A spray drone's tank slides in from the front and must hang safely along its whole stroke. Two parallel tracks carry it.
Datum: middle of the track, y to the rear, z = 0 at its underside.
- Studs on the tank: five in a row, 75 mm apart, at y = −150 to 150 when home. Heads 20 mm across and 6 mm high, coned to 15 mm across over the lowest 2 mm and to 9.6 mm over the top 3 mm, on 8 mm necks; heads sit on a surface at z = 2.
- The plastic tank may swell; allow the necks 2.5 mm sideways in all.
- Rails above at y = ±178 take M4 studs fixed in the track.
- The last stud is held between a 5 mm stop stud and a plunger with a 6 mm pin, whose shank needs an 8.3 mm hole.
- Room: 30 mm wide, 14 mm high.
- Load: 33 N a stud in a hard landing.
- Users fit the tank by feel. Wet with spray. 400 a year.

A long constant section with two inward lips is natural for extrusion. Bending it from sheet would need a punch inside a space 7 mm high. At 400 a year, about 157 m of profile, a simple 6063 die is enough.

The channel is 26 mm wide and 10.6 high, with 1.6 mm walls and 2 mm lips. Inside it leaves 1 mm above a stud's head. The slot is 10.5 mm, which gives the 8 mm necks their 2.5. Each lip takes half of 33 N about 5 mm from its root, under 20 MPa.

The track is 392 mm long, reaching 18 mm past both rails. At the front the slot flares to the full inside width over 18 mm, so the necks find their way in; the cones on the heads guide them up or down into the channel.

The roof is drilled for pressed-in parts: the stop at y = 162.5 touches the last stud, and the plunger at 136.5 closes behind it with 0.5 mm to spare.

The part in OpenSCAD (millimetres):

```openscad
// Tank slide. A lipped channel along y, open below and flared in front, in which the tank's studs run.

$fn = 96;

LEG_Y = 178;
SLIDE_L = 392;
SLIDE_W = 26;
SLIDE_ROOM = 7;
SLIDE_WALL = 1.6;
SLIDE_LIP = 2;
SLIDE_SLOT = 10.5;  // the slot lets the tank swell in the sun
SLIDE_FLARE = 18;
SLIDE_H = SLIDE_LIP + SLIDE_ROOM + SLIDE_WALL;
STUD_YS = [-150, -75, 0, 75, 150];
STUD_D = 20;
STOP_D = 5;
TANK_PIN = 6;
TANK_PLUNGER_HOLE = 8.3;
LAST_STUD_Y = STUD_YS[len(STUD_YS) - 1];
// the last stud lies between the two
SLIDE_STOP_Y = LAST_STUD_Y + (STUD_D + STOP_D) / 2;
SLIDE_LOCK_Y = LAST_STUD_Y - (STUD_D + TANK_PIN) / 2 - 0.5;
eps = 0.01;

// y, diameter: all take clinched parts
SLIDE_HOLES = [
    [-LEG_Y, 4],
    [LEG_Y, 4],
    [SLIDE_STOP_Y, STOP_D],
    [SLIDE_LOCK_Y, TANK_PLUNGER_HOLE]
];

module slide_outline() {
    outer = SLIDE_W / 2;
    inner = SLIDE_W / 2 - SLIDE_WALL;
    lip = SLIDE_SLOT / 2;
    roof = SLIDE_H - SLIDE_WALL;
    polygon([
        [inner, roof], [inner, SLIDE_LIP], [lip, SLIDE_LIP],
        [lip, 0], [outer, 0], [outer, SLIDE_H],
        [-outer, SLIDE_H], [-outer, 0], [-lip, 0],
        [-lip, SLIDE_LIP], [-inner, SLIDE_LIP], [-inner, roof]
    ]);
}

module slide_mouth() {
    inner = SLIDE_W / 2 - SLIDE_WALL;
    lip = SLIDE_SLOT / 2;
    front = -SLIDE_L / 2;
    polygon([
        [-inner, front - eps], [inner, front - eps], [inner, front],
        [lip, front + SLIDE_FLARE], [-lip, front + SLIDE_FLARE],
        [-inner, front]
    ]);
}

difference() {
    rotate([90, 0, 0])
        linear_extrude(SLIDE_L, center = true)
            slide_outline();

    translate([0, 0, -eps])
        linear_extrude(SLIDE_LIP + 2 * eps)
            slide_mouth();

    for (h = SLIDE_HOLES)
        translate([0, h[0], SLIDE_H - SLIDE_WALL - eps])
            cylinder(d = h[1], h = SLIDE_WALL + 2 * eps);
}
```
